A robot's column turns on its base through a hollow reducer filled with oil. This part keeps a dry way for the cables up through the middle. Heights are measured down from the seat under the column's deck.

- Deck above the seat: 24 mm thick, bore 130 mm. The seat is a recess 142 mm across and 4 deep. The part stays with the column.
- Reducer: bore 136 mm, from 18 to 178 mm down, turning at up to 1,140 rpm round the part.
- Base: a rubber shaft seal 130 × 160 × 12, from 180.5 to 192.5 mm down, with oil above it. Below it the way is 142 mm wide.
- Motion at the seal: ±185 degrees at up to 20 rpm, for years, without a change of seal.
- Inside: hoses of 62 and 45 mm side by side, four thin leads, and a 1.5 mm thick edge bush at each end.
- 1,500 a year.

The two hoses take 107 mm side by side, and the bushes leave 117 of a 120 mm bore. The outside may not touch the reducer's 136 bore, so it is 133, which leaves 1.5 mm all round. I turn it from seamless C45 tube, since C45 can be hardened where the seal runs.

That track is 130 mm across, induction-hardened to 55 HRC and plunge-ground, so the lip doesn't wear a groove. It begins with a cone from 124.5 mm over 8 mm, about 19 degrees, because the seal arrives with the base and its lip has to climb on without folding.

At the top, 130.08 mm is pressed into the deck's 130 bore, and a collar of 138 mm, 4 thick, stops against the seat and sets the height. The tube ends 4 mm above the deck, so its rim and bush stand clear of the casting's edge.

The part in build123d (millimetres):

```python
"""Cable tube. z runs up, and the seat under the column's deck is at z = 196."""

import math
from collections import namedtuple
from build123d import *

HERE = Location()
CUT = Mode.SUBTRACT


def corners(x, y):
    return [(x, y), (-x, y), (-x, -y), (x, -y)]


def stepped(start, *steps, lead=0.5, bore=False, cones=()):
    """(radius, z) along a shaft or bore of steps (diameter, end), with a lead-in on each outer corner; a diameter in `cones` begins with a longer one (from, length)."""
    way, points = -1 if bore else 1, []
    for k, (d, end) in enumerate(steps):
        first, last = (not 0 <= n < len(steps) or way * (d - steps[n][0]) > 2 * lead + 0.2 for n in (k - 1, k + 1))
        small, length = cones[d] if d in cones else (d - 2 * way * lead, lead)
        points += [(small / 2, start), (d / 2, start + length)] if first else [(d / 2, start)]
        points += [(d / 2, end - lead), (d / 2 - way * lead, end)] if last else [(d / 2, end)]
        start = end
    return points


def bored(start, *steps, lead=0.5):
    return stepped(start, *steps, lead=lead, bore=True)


KEY = {5: (5, 3, 2.3), 6: (6, 3.5, 2.8), 10: (8, 5, 3.3)}
GROOVE_WIDE = 2.5
GROOVE_DEEP = 1.55
SEAL_LEAD = {80: (75.5, 6), 130: (124.5, 8)}  # DIN 3760: a seal's track begins with a cone of about 20 degrees, from this diameter and so long
TIGHT = 0.02
Turned = namedtuple("Turned", "outside inside", defaults=[()])
TUBE_TRACK, TUBE_BORE = (130, -8, 24), 120  # diameter, from, to
CABLE_TUBE = Turned(stepped(TUBE_TRACK[1], TUBE_TRACK[::2], (133, 192), (138, 196), (130 + 4 * TIGHT, 224), cones={TUBE_TRACK[0]: SEAL_LEAD[130]}),
                    bored(TUBE_TRACK[1], (TUBE_BORE, 224), lead=1))


def rim(circles, grow=0):
    """Tangent points of a line drawn anticlockwise round circles (x, y, r); a negative r is an inside corner. Gives (in, middle, out) for each."""
    circles = [(Vector(x, y), r + grow) for x, y, r in circles]
    normals = []
    for (a, ra), (b, rb) in zip(circles, circles[1:] + circles[:1]):
        normals.append(math.atan2((b - a).Y, (b - a).X) - math.acos((ra - rb) / (b - a).length))
    points = []
    for (centre, r), before, after in zip(circles, normals[-1:] + normals, normals):
        sweep_angle = (after - before) % math.tau - (math.tau if r < 0 else 0)
        points.append([centre + Vector(math.cos(t), math.sin(t)) * r for t in (before, before + sweep_angle / 2, after)])
    return points


def outline(circles, grow=0):
    """A sketch of straight sides and round corners."""
    points = rim(circles, grow)
    edges = []
    for (a, middle, b), (following, _, _) in zip(points, points[1:] + points[:1]):
        edges += [Edge.make_three_point_arc(a, middle, b)] if (a - middle).length > 1e-4 else []
        edges += [Edge.make_line(b, following)] if (b - following).length > 1e-4 else []
    return Face(Wire(edges))


def prism(circles, z0, z1, at=HERE, mode=Mode.ADD, grow=0):
    return extrude(at * Pos(0, 0, z0) * outline(circles, grow), z1 - z0, Plane(at).z_dir, mode=mode)


def spin(profile, at=HERE, mode=Mode.ADD):
    """Revolves a closed outline of (radius, z)."""
    return revolve(at * Face(Wire.make_polygon([(r, 0, z) for r, z in profile])), Axis(at), mode=mode)


def disc(d, z0, z1, at=HERE, mode=Mode.ADD, bore=0, taper=0):
    """A round boss or ring; taper makes it that much smaller in radius at z1."""
    return spin([(bore / 2, z0), (d / 2, z0), (d / 2 - taper, z1), (bore / 2, z1)], at, mode)


def turn(piece):
    """Revolves a turned piece from its outside and its bore."""
    z0, z1 = piece.outside[0][1], piece.outside[-1][1]
    inside = list(piece.inside) or [(0, z1)]
    return spin(piece.outside + inside[::-1] + ([(0, z0)] if inside[0][1] > z0 else []))


def groove(root, z0, z1):
    disc(root + 20, z0, z1, mode=CUT, bore=root)


def spanner_flats(*pairs):
    for across, z0, z1 in pairs:
        for way in (1, -1):
            prism([(way * across + x, y, 0) for x, y in corners(across / 2, across)], z0, z1, mode=CUT)


def groove_line(seal, grow=0):
    return seal.at * (outline(seal.circles, grow).outer_wire() if len(seal.circles) > 1 else Wire.make_circle(seal.circles[0][2] + grow))


def face_grooves(*seals):
    for seal in seals:
        extrude(Face(groove_line(seal, GROOVE_WIDE / 2), [groove_line(seal, -GROOVE_WIDE / 2)]), GROOVE_DEEP, -Plane(seal.at).z_dir, mode=CUT)


def drill(*groups):
    """Plain and tapped holes. A blind thread ends in its core hole and the drill's point."""
    cutters = []
    for h in groups:
        r, core, deep = h.d / 2, (h.d - h.pitch) / 2, h.depth + 2 * h.pitch
        tip = [(core, -h.depth), (core, -deep), (0, -deep - core * math.tan(math.radians(20)))] if h.pitch and not h.through else [(0, -h.depth - 0.3 * h.d * h.pointed)]
        cutter = Solid.revolve(Face(Wire.make_polygon([(x, 0, z) for x, z in [(0, 0), (r, 0), (r, -h.depth), *tip]])), 360, Axis.Z)
        cutters += [h.at * Pos(x, y) * cutter for x, y in h.spots]
    add(cutters, mode=CUT)


def key_place(seat):
    return Pos(seat.d / 2 - KEY[seat.width][1], 0, seat.z)


def key_form(width, length, at=HERE, mode=Mode.ADD):
    reach = (length - width) / 2
    prism([(0, -reach, width / 2), (0, reach, width / 2)], 0, KEY[width][0], at * Plane.YZ.location, mode)


def keyseats(seats, mode=CUT):
    for seat in seats:
        key_form(seat.width, seat.length, key_place(seat), mode)


def turned(piece, *groups, keys=(), grooves=(), seals=(), flats=()):
    """A turned piece with its holes, keyseats and grooves."""
    with BuildPart() as part:
        turn(piece)
        keyseats(keys)
        spanner_flats(*flats)
        face_grooves(*seals)
        for sizes in grooves:
            groove(*sizes)
        if groups:
            drill(*groups)
    return part.part


result = turned(CABLE_TUBE)
```
